This is the mast of a travelling lift, 40 a year. It stands between two trolley plates 2,056 mm apart. Each has two 9 mm holes, 40 mm apart in depth and central to the mast, for M8 x 30 screws through 12 mm of plate.

Heights count from the foot. The left face carries a 15 mm lift rail from 161 to 1,781, on a line 20 mm behind the middle, with M4 screws every 60. On the right face go a motor plate at 1,986 and an idler plate at 56, both with M6 screws in two rows 40 mm apart, and a cable guide. The idler plate must shift in height to tension the belt.

The carriage weighs 10 kg loaded, and the mast travels sideways with it at up to 2 m/s². Keep its bend under 0.5 mm. It should be light, since it is moved all day.

Nearly everything on this mast sits on lines 20 mm either side of its middle, and one plate has to slide. That calls for slots along its whole length instead of drilled rows. An 80 x 40 mm aluminium profile with 8 mm slots has two on each broad face, exactly 40 mm apart. It is a stock section, so 40 a year need no die.

Sideways is its weak direction, 40 mm deep. The section still has about 240,000 mm⁴ there. The carriage's 10 x 2 = 20 N at mid-height bends it 20 x 2056³ / (48EI) = 0.2 mm. The mast itself weighs 9 kg, and the rail, cable guide and fittings along it about 6 kg more. Their 15 x 2 = 30 N, spread over the length, adds 5 x 30 x 2056³ / (384EI) = 0.2 mm. Together that is 0.4 mm, within the 0.5 mm allowed.

Two round ports run through the section, also 40 mm apart. Tapped M8, 22 mm deep at each end, they take the trolleys' screws, which enter 18 mm. So the only work is to saw it to 2,056 mm and tap four holes. The hollow middle saves weight where it adds little stiffness.

The part in CadQuery (millimetres):

```python
"""Column. 80 x 40 profile with six slots of 8 and two screw ports."""

import cadquery as cq

COLUMN_W = 40
COLUMN_D = 80
COLUMN_L = 2056
PORT_THREAD = 22
SLOT_LIP = 4.5
SLOT_DEEP = 12.2

slot = [(0, 4.1), (-SLOT_LIP, 4.1), (-SLOT_LIP, 10), (-6.5, 10), (-SLOT_DEEP, 4.5)]
slot += [(x, -y) for x, y in slot[::-1]]
ports = [(0, -COLUMN_D / 4), (0, COLUMN_D / 4)]

column = (
    cq.Workplane("XY")
    .rect(COLUMN_W, COLUMN_D)
    .extrude(COLUMN_L)
    .edges("|Z")
    .chamfer(1.5)
)

groove = (
    cq.Workplane("XY", origin=(COLUMN_W / 2, 0, 0))
    .polyline(slot)
    .close()
    .extrude(COLUMN_L)
)
for (x, y), end in zip(ports, (-90, 90)):
    for turn in (0, 180, end):
        column = column.cut(groove.rotate((0, 0, 0), (0, 0, 1), turn).translate((x, y, 0)))

column = (
    column.faces(">Z")
    .workplane(origin=(0, 0, COLUMN_L))
    .rect(31, 14)
    .rarray(30, 70, 2, 2)
    .rect(5, 5)
    .cutBlind(-COLUMN_L)
    .faces(">Z")
    .workplane(origin=(0, 0, COLUMN_L))
    .pushPoints(ports)
    .cboreHole(6.8, 8, PORT_THREAD)
    .faces("<Z")
    .workplane(origin=(0, 0, 0))
    .pushPoints(ports)
    .hole(8, PORT_THREAD)
)

result = column
```
